Please draw the rear end of a toy farm trailer: an underrun bar, two lamp housings, a number plate and an imitation coupling. It goes on the chassis tail by a straight push, without tools, and stays on for good.

Measure x rearward from the tail face, y from the centre and z from the floor. The tail is 64 mm wide, with its underside at z 49. Between its beams, whose inner faces are at y ±24, a deck lies at z 58. Each beam has two windows, 4.5 mm long, whose rear edges are at x −20. One is in the inner face, z 59 to 65.2; the other is in the outer face, y ±32, z 50.4 to 55.6.

Behind it, the tipped bed comes down to z 59 at x 26, and sand falls from x 27. Keep within y ±80 and at least 10 mm off the floor. A child may lift the loaded tail by the bar, with about 10 N. We need 60,000 a year.

A straight push and no tools mean moulded hooks, so the whole piece is one ABS moulding. Four hooks reach into the windows. Two run inside the beams and bite outward, and two run outside and bite inward, so the tail is gripped from both sides. Each is 2.4 mm thick and bends 0.7 mm over about 20 mm, a strain of 1.5 × 2.4 × 0.7 / 20² = 0.6 %, which ABS takes easily.

Lips under the tail and over the deck carry the 10 N lift itself. As it acts up to 17 mm behind the tail, it also tips the piece: the plate's top edge, at z 67.4, bears on the beams, and the outer barbs, 14.5 mm lower, hold against 10 × 17 / 14.5 = 12 N, or 6 N each. On a bite of 0.7 × 4.3 mm that is 2 N/mm², which ABS bears easily.

The bar is a channel 122 mm long and 10 mm high, on four hangers. Its rear face is 17 mm behind the tail, 10 mm short of the falling sand. Lamp boxes and number plate are hollowed from the front, and the coupling from the rear, to keep their walls thin. The cavity forms the rear face, and openings behind the hooks free their barbs.

The part in CadQuery (millimetres):

```python
"""Bumper. Here x runs forward, and the tail face is at x = -136; y and z are the brief's."""

import math

import cadquery as cq

WALL = 1.8
DRAFT = 0.6
TAIL = -136
FRAME_Y, TROUGH_Y = 32, 24
TAIL_UNDER = 49
DECK = 58
BARB = 0.7
BUMPER_CATCH, BUMPER_HOOKS = -116, [(TROUGH_Y, 1, 58.2, 65), (FRAME_Y, -1, 49.6, 55.4)]  # wall, way of the barb, heights
BUMPER_BARB_X = BUMPER_CATCH + 0.15
BUMPER_FACE, BAR_X, BAR_Y, BAR_Z = TAIL - 0.05, (-153, -147), 61, (22, 32)
HANGERS_Y = (28, 59)
LAMP_Y, LAMP_Z, PLATE = (45, 69), (55, 65), 2.6


def across(x, way=1):
    """The upright plane at x that faces way along x, drawn in y (times way) and z."""
    return cq.Plane(origin=(x, 0, 0), xDir=(0, way, 0), normal=(way, 0, 0))


def block(plane, a0, a1, b0, b1, depth, taper=0):
    """Extrudes the rectangle from a0 to a1 and b0 to b1 on plane."""
    return (
        cq.Workplane(plane)
        .center((a0 + a1) / 2, (b0 + b1) / 2)
        .rect(abs(a1 - a0), abs(b1 - b0))
        .extrude(depth, taper=taper)
    )


def blade(outline, y, thick, root, way):
    """A plate in x and z, centred on y. It is thick at x = root and thins by the draft, way along x."""
    length = 20
    tip = root + way * length
    half = thick / 2
    thin = half - length * math.tan(math.radians(DRAFT))
    wedge = (
        cq.Workplane("XY")
        .polyline([(root, y - half), (tip, y - thin), (tip, y + thin), (root, y + half)])
        .close()
        .extrude(80)
    )
    plate = cq.Workplane("XZ", origin=(0, y + thick, 0)).polyline(outline).close().extrude(2 * thick)
    return plate.intersect(wedge)


face, (z0, z1) = BUMPER_FACE, BAR_Z
rear = across(face, -1)

bumper = (
    cq.Workplane(rear)
    .polyline([
        (0, 35), (30, 35), (FRAME_Y + 2.8, 45), (FRAME_Y + 2.8, 55.6),
        (LAMP_Y[0] + 1, 55.6), (LAMP_Y[0] + 1, 67.4), (0, 67.4),
    ])
    .close()
    .extrude(PLATE)
)
for z in (55.8, 65.2):  # ribs of the lamp bar
    bumper = bumper.union(block(rear, -1, LAMP_Y[0] + 1.4, z, z + 2.2, 6, 1))
bumper = bumper.union(block(rear, LAMP_Y[0] - 1.2, LAMP_Y[0] + 1.6, 55.4, 67.6, 6.3, 1))
for z, y in ((TAIL_UNDER - 2.2, FRAME_Y), (DECK + 0.2, TROUGH_Y - 5)):  # lips under the tail and over the deck
    bumper = bumper.union(block(across(face), -y, 1, z, z + 2, 3, 1))

# underrun bar
bar = across(BAR_X[1], -1)
bumper = bumper.union(block(bar, -1, BAR_Y, z0, z1, BAR_X[1] - BAR_X[0], 1))
bumper = bumper.cut(block(bar, -1, BAR_Y - 3.6, z0 + WALL, z1 - WALL, BAR_X[1] - BAR_X[0] - WALL, 1))

for y in HANGERS_Y:
    hanger = [
        (face, z1), (BAR_X[1] - 0.5, z1 - 0.5), (-142.5, 36),
        (-142.5, LAMP_Z[0] + 1), (face, LAMP_Z[0] + 1.2),
    ]
    foot = [
        (face, z1 - 1), (face, z1 + 1), (BAR_X[1] - 4.5, z1 - 1),
        (BAR_X[1] - 4.5, z0 + 1), (BAR_X[1], z0 + 3),
    ]
    bumper = bumper.union(blade(hanger, -y, 3.4, face, -1))
    bumper = bumper.union(blade(foot, -y, 3.4, BAR_X[0], 1))

bumper = bumper.union(block(rear, *LAMP_Y, *LAMP_Z, 6.5, 1))  # lamp box
bumper = bumper.cut(
    block(rear, LAMP_Y[0] + WALL, LAMP_Y[1] - WALL, LAMP_Z[0] + WALL, LAMP_Z[1] - WALL, 4, 1)
)
bumper = bumper.cut(  # seat of the lamp label
    block(across(face - 6.5), 2 - LAMP_Y[1], -2 - LAMP_Y[0], LAMP_Z[0] + 2, LAMP_Z[1] - 2, 0.6)
)

for y, way, h0, h1 in BUMPER_HOOKS:
    hook = block(across(face), 0.2 * way - y, 2.6 * way - y, h0, h1, BUMPER_CATCH + 4 - face, DRAFT / 1.2)
    barb = [(0, 1.2), (0, -BARB), (0.9, -BARB), (3.7, 0.8)]
    catch = (
        cq.Workplane("XY", origin=(0, 0, h0 + 1.1))
        .polyline([(BUMPER_BARB_X + a, b * way - y) for a, b in barb])
        .close()
        .extrude(h1 - h0 - 1.5)
    )
    bumper = bumper.union(hook).union(catch)
    bumper = bumper.cut(block(rear, y - 0.2 * way, y + 2.3 * way, h0, h1, PLATE))

# keep the half at -y and mirror it
bumper = bumper.intersect(cq.Workplane("XZ").rect(400, 400).extrude(100))
bumper = bumper.mirror("XZ", union=True)

bumper = bumper.union(block(rear, -13, 13, 33, 47, 8, 1))  # rear coupling, without its pin
bumper = bumper.cut(block(across(face - 8), -11, 11, 35, 45, 8, 1))
bumper = bumper.union(block(rear, -66, -39, 36, LAMP_Z[0] + 1.5, 7.5, 1))  # number plate
bumper = bumper.cut(block(rear, -64, -41, 38, LAMP_Z[0] - 1, 5, 1))
bumper = bumper.cut(block(across(face - 7.5), 41, 64, 38, LAMP_Z[0] - 1, 0.6))

result = bumper
```
